An air hose runs along the outside of a robot's upper arm. Design the half-clamp that carries it; a plain strap closes the ring from the other side.

From the tube's axis:
- The arm is a painted tube, 107.95 mm across. It must not be drilled.
- The strap ends 0.5 mm short of the split plane. Its two lugs are 6 mm thick, with clearance holes for M3 × 12 screws 61.5 mm either side of the axis. The heads are on the strap.
- The hose is 8 mm and sits in a flanged rubber bush, made for an 11 mm hole in a 12 mm thick part. The bush's flange is 13.4 mm across and must not touch the tube.

The hose slides in the bush as the arm moves, so loads are light. The clamp gets splashed and wiped daily. 1,000 a year.

The bush wants a hole 12 mm long, so the whole clamp is 12 mm wide. That makes it one flat outline, milled from 6061 bar and anodised against the splashes.

The half-ring is 3 mm thick and also ends 0.5 mm short of the split plane. The 1 mm gap between the halves lets the screws pull them onto the tube. The lugs are 6 mm thick and tapped M3. A 12 mm screw passes the strap's lug and the gap, and 5 mm of it is left for the thread.

The hose's eye sits at the crown, 62.5 mm from the tube's axis. There the bush's flange clears the tube by 1.8 mm. A 2 mm wall round the hole makes the eye 15 mm across, so the flange bears on metal all round. Where eye and lugs meet the ring, 1.7 mm rounds leave no sharp corners to hold dirt.

The lugs' corners stand 11 mm out from the tube, where a hand wipes every day and would catch on sharp edges. So all the outside edges have a 0.5 mm chamfer. That leaves the eye's faces 14 mm across, still enough for the bush's 13.4 mm flange. The strap's lugs stand out as far, so its designer is asked for the same chamfer.

The model, in FreeCAD:

```python
"""Upper arm hose clamp. Half of a hose clamp: the plain one takes the screw heads, the tapped one has the hose's eye."""

import math
import FreeCAD as App
import Part
from FreeCAD import Vector

CLAMP_W, CLAMP_T, CLAMP_SPLIT = 12, 3, 1
LUG_L, LUG_T, CLAMP_SCREW, CLAMP_ROUND = 8, 6, 3, 1.7
EDGE_BREAK = 0.5  # the chamfers of the cut edges that a hand meets
EYE_D = 11
EYE_WALL = 2
UPPER_TUBE_D = 107.95

tube_r = UPPER_TUBE_D / 2
outer = tube_r + CLAMP_T
lug_end = outer + LUG_L


def clamp_holes():
    """The two lugs of a clamp half, which lies on the +y side of its tube."""
    return [Vector(side * (lug_end - CLAMP_SCREW - 0.5), CLAMP_SPLIT / 2 + LUG_T, CLAMP_W / 2) for side in (-1, 1)]


def clamp_eye():
    return Vector(0, outer + EYE_D / 2, 0)


def short_arc(centre, start, end):
    radius = (start - centre).Length
    middle = centre + ((start - centre) + (end - centre)).normalize() * radius
    return Part.Arc(start, middle, end).toShape()


def clamp_outline():
    origin, eye = Vector(0, 0, 0), clamp_eye()
    eye_r = EYE_D / 2 + EYE_WALL
    low, high = CLAMP_SPLIT / 2, CLAMP_SPLIT / 2 + LUG_T
    bore_x = math.sqrt(tube_r**2 - low**2)

    # Centres of the rounds between the band and the lugs, and between the band and the eye
    round_r = outer + CLAMP_ROUND
    lug_round_y = high + CLAMP_ROUND
    lug_round_x = math.sqrt(round_r**2 - lug_round_y**2)
    eye_round_y = (round_r**2 - (eye_r + CLAMP_ROUND)**2 + eye.y**2) / (2 * eye.y)
    eye_round_x = math.sqrt(round_r**2 - eye_round_y**2)

    halves = []
    eye_ends = []
    for side in (-1, 1):
        lug_round = Vector(side * lug_round_x, lug_round_y, 0)
        eye_round = Vector(side * eye_round_x, eye_round_y, 0)
        p1 = Vector(side * bore_x, low, 0)
        p2 = Vector(side * lug_end, low, 0)
        p3 = Vector(side * lug_end, high, 0)
        p4 = Vector(side * lug_round_x, high, 0)
        p5 = lug_round * (outer / round_r)
        p6 = eye_round * (outer / round_r)
        p7 = eye + (eye_round - eye) * (eye_r / (eye_r + CLAMP_ROUND))
        halves.append([
            Part.LineSegment(p1, p2).toShape(),
            Part.LineSegment(p2, p3).toShape(),
            Part.LineSegment(p3, p4).toShape(),
            short_arc(lug_round, p4, p5),
            short_arc(origin, p5, p6),
            short_arc(eye_round, p6, p7),
        ])
        eye_ends.append(p7)
    left, right = halves
    eye_arc = Part.Arc(eye_ends[1], eye + Vector(0, eye_r, 0), eye_ends[0]).toShape()
    bore_arc = Part.Arc(Vector(-bore_x, low, 0), Vector(0, tube_r, 0), Vector(bore_x, low, 0)).toShape()
    return Part.Face(Part.Wire([*right, eye_arc, *reversed(left), bore_arc]))


def along_tube(edge):
    return isinstance(edge.Curve, Part.Circle) and abs(edge.Curve.Radius - tube_r) < 0.01


clamp = clamp_outline().extrude(Vector(0, 0, CLAMP_W))

# The outline on both faces, except along the tube, and the lugs' outer corners
rims = [e for e in clamp.Edges if abs(e.CenterOfMass.z - CLAMP_W / 2) > 1 and not along_tube(e)]
corners = [e for e in clamp.Edges if abs(e.CenterOfMass.z - CLAMP_W / 2) < 1 and abs(e.CenterOfMass.x) > lug_end - 0.01]
clamp = clamp.makeChamfer(EDGE_BREAK, rims + corners)

holes = [Part.makeCylinder(CLAMP_SCREW / 2, LUG_T + 2, place + Vector(0, 1, 0), Vector(0, -1, 0)) for place in clamp_holes()]
holes.append(Part.makeCylinder(EYE_D / 2, CLAMP_W + 2, clamp_eye() - Vector(0, 0, 1)))

result = clamp.cut(holes)
Part.show(result)
```
